Fuses, contactor, converter and bus block need a place above the right rear suspension arm. Coordinates are mm behind the drive axle, right of the centreline, and above the floor.

A frame rail's inner face lies at 185, its top at 128, with M5 threads at 126 and 226 behind, 118 up. The rail's top ends at 276. From 268 on, a castor plate, from 150 to 260 right, swings up to 117. The arm beneath, at 226 to 246 right, rises to 141.

The units take M4 screws from above: (119, 268), (201, 268), (210, 214), (276, 214), (213, 272), (273, 272), (306, 196), (306, 286). A plug socket snaps into 4.5 mm holes at (345, 218) and (345, 232). A cable tie for the leads that go down inside the rail snaps into another, upright above the rail's inner face, 249 behind and 136 up. Stay within 300 right. The units weigh 0.6 kg; a fitter may lean with 200 N on the outer edge. 300 a year.

The shelf must reach over a moving arm from a rail on one side only, so it is an angle: one fold, in 2.28 mm mild steel, laser-cut. Its flange bolts to the rail's inner face and its top lies at 148 mm. The underside, at 145.7, clears the risen arm by about 5 mm.

Leaning is the real load. 200 N at 111 mm makes 22 N m. The rail backs only 138 mm of the flange, which gives about 186 MPa, under the steel's 235, if all of it shares the load. A lean on the free rear corner is to be tested.

The flange reaches down to 108 mm along the rail. Farther back the castor plate would strike it, so from 250 mm on only an 18 mm lip remains, which stiffens the free end. The sheet is too thin to tap for M4, so eight holes of 5.4 mm take clinch nuts from below. A small tab at the rear carries the plug socket. One more hole in the flange holds a cable tie.

The part in FreeCAD (millimetres):

```python
"""Power shelf. x runs back from the drive axle and y right from the centreline; its top lies at z = 0, 148 above the floor."""

import math
import FreeCAD as App
import Part
from FreeCAD import Vector

GAUGE = 2.28
RAIL_T = 4.76
BEND_R = 2.5
CLEAR = {3: 3.4, 4: 4.5, 5: 5.5, 6: 6.6, 8: 9, 10: 11}
CLINCH = {4: (5.4, 7.9)}  # hole and body of a self-clinching nut
FRAME_Y = 190
FRAME_X1 = 250
SHELF_X0, SHELF_X1, SHELF_Y, SHELF_TOP, SHELF_LIP = 112, 330, 296, 148, 18
SHELF_BOLTS, SHELF_BOLT_Z = (126, 226), 118
SHELF_TIE = (249, 136)
SHELF_TAB = 44
CONNECTOR_AT = (345, 240)
CONNECTOR = (24, 28, 14)
CONNECTOR_FEET = (-22, -8)
SIDES = (-1, 1)
UNITS = {
    "Servo drive": ((98, 76, 34), [(52, -132, 180), (52, 132, 0), (-52, 132, 0), (-52, -132, 180)]),
    "Brake chopper": ((70, 44, 30), [(92, 20, 90)]),
    "Computer": ((116, 82, 32), [(-331, -70, 90)]),
    "Fuse holder": ((56, 24, 24), [(243, 214, 0)]),
    "Contactor": ((50, 40, 44), [(243, 272, 0)]),
    "Bus block": ((80, 44, 22), [(306, 241, 90)]),
    "Converter": ((72, 48, 24), [(160, 268, 0)]),
    "Safety relay": ((84, 72, 24), [(286, -241, 90)]),
    "Wifi client": ((56, 46, 22), [(190, -266, 0)]),
    "Speaker": ((50, 50, 26), [(-80, -45, 90)]),
}
UNIT_EAR, DRIVE_EAR_X = 10, 24


def own_ears(name):
    """The screws' places from a case's middle: one at each end, or for a servo drive both on one long side."""
    (length, width, _), _ = UNITS[name]
    return [(way * DRIVE_EAR_X, -(width + UNIT_EAR) / 2) if name == "Servo drive" else (way * (length + UNIT_EAR) / 2, 0) for way in SIDES]


def ears(*names):
    return [App.Placement(Vector(x, y, 0), App.Rotation(Vector(0, 0, 1), angle)).multVec(Vector(ear[0], ear[1], 0)) for name in names for x, y, angle in UNITS[name][1] for ear in own_ears(name)]


POWER_UNITS = ("Fuse holder", "Contactor", "Converter", "Bus block")


def bent(side, y, foot, edge, t, r=BEND_R):
    """The section of a strip of sheet whose middle runs up at y from the foot, then out to the edge with its top at z = 0."""
    def at(across, z):
        return Vector(SHELF_X0, side * across, z)

    outer, inner = y - t / 2, y + t / 2
    bend_y, bend_z = inner + r, -t - r
    k = math.sqrt(0.5)
    return Part.Face(Part.Wire([
        Part.makeLine(at(outer, foot), at(outer, bend_z)),
        Part.Arc(at(outer, bend_z), at(bend_y - k * (r + t), bend_z + k * (r + t)), at(bend_y, 0)).toShape(),
        Part.makeLine(at(bend_y, 0), at(edge, 0)),
        Part.makeLine(at(edge, 0), at(edge, -t)),
        Part.makeLine(at(edge, -t), at(bend_y, -t)),
        Part.Arc(at(bend_y, -t), at(bend_y - k * r, bend_z + k * r), at(inner, bend_z)).toShape(),
        Part.makeLine(at(inner, bend_z), at(inner, foot)),
        Part.makeLine(at(inner, foot), at(outer, foot)),
    ]))


side = 1
units = POWER_UNITS

y = FRAME_Y - RAIL_T - GAUGE / 2
section = bent(side, y, SHELF_BOLT_Z - 10 - SHELF_TOP, SHELF_Y, GAUGE)
tray = section.extrude(Vector(SHELF_X1 - SHELF_X0, 0, 0))

# only a lip runs on over the castor pad
tray = tray.cut(Part.makeBox(200, 2 * FRAME_Y, 100, Vector(FRAME_X1, -FRAME_Y, -SHELF_LIP - 100)))

tab_x = CONNECTOR[0] + 14
tab = Part.makeBox(tab_x, SHELF_TAB, GAUGE, Vector(CONNECTOR_AT[0] - 5 - tab_x / 2, side * (CONNECTOR_AT[1] - 10) - SHELF_TAB / 2, -GAUGE))
tab = tab.makeFillet(3, [e for e in tab.Edges if abs(e.CenterOfMass.z + GAUGE / 2) < 1e-6])
tray = tray.fuse(tab).removeSplitter()

holes = [
    Part.makeCylinder(CLEAR[4] / 2, 2 * GAUGE, Vector(CONNECTOR_AT[0], side * (CONNECTOR_AT[1] + foot), -1.5 * GAUGE))
    for foot in CONNECTOR_FEET
]
holes += [Part.makeCylinder(CLINCH[4][0] / 2, 2 * GAUGE, ear + Vector(0, 0, -1.5 * GAUGE)) for ear in ears(*units)]
holes.append(Part.makeCylinder(CLEAR[4] / 2, 2 * GAUGE, Vector(SHELF_TIE[0], side * y - GAUGE, SHELF_TIE[1] - SHELF_TOP), Vector(0, 1, 0)))
holes += [
    Part.makeCylinder(CLEAR[5] / 2, 2 * GAUGE, Vector(x, side * y - GAUGE, SHELF_BOLT_Z - SHELF_TOP), Vector(0, 1, 0))
    for x in SHELF_BOLTS
]
tray = tray.cut(holes)

result = tray
Part.show(result)
```
